A drone lands on two skids of 12.7 mm aluminium tube. Two leg clamps on each skid leave 98 mm of bare tube between them, and that stretch gets knocked by stones, slipway edges and truck beds. Cover it.

The clamps stand out 8.6 mm from the tube's axis, and the cover should stay clear of flat ground. The cover goes on from the tube's end before the clamps are fitted, and it must then stay put without creeping or turning. Expect sun, salt water and grit. Two go on each aircraft: 600 a year.

Knocks and grit call for something soft that recovers, and sun and salt water for a rubber that doesn't crack outdoors. A plain EPDM tube cut to length does it without a mould.

The bore is 12 mm, so it stretches by 0.7 mm over the skid and grips by itself, with no glue. I make it 97 mm long, 1 mm less than the space between the clamps, so that it never keeps a clamp from closing. The outside is 16 mm, a 2 mm wall. Stretched on the tube it grows to about 16.5 mm, still inside the clamps' 17.2 mm, so it stays clear of flat ground.

The model, in CadQuery:

```python
"""Skid sleeve."""

import cadquery as cq

HOOP_Y = 75
RUBBER_BORE = 12
TEE_HALF = 26
SKID_SLEEVE_D = 16
SKID_SLEEVE = 2 * (HOOP_Y - TEE_HALF) - 1


result = (
    cq.Workplane("XY", origin=(0, 0, -SKID_SLEEVE / 2))
    .circle(SKID_SLEEVE_D / 2)
    .circle(RUBBER_BORE / 2)
    .extrude(SKID_SLEEVE)
)
```
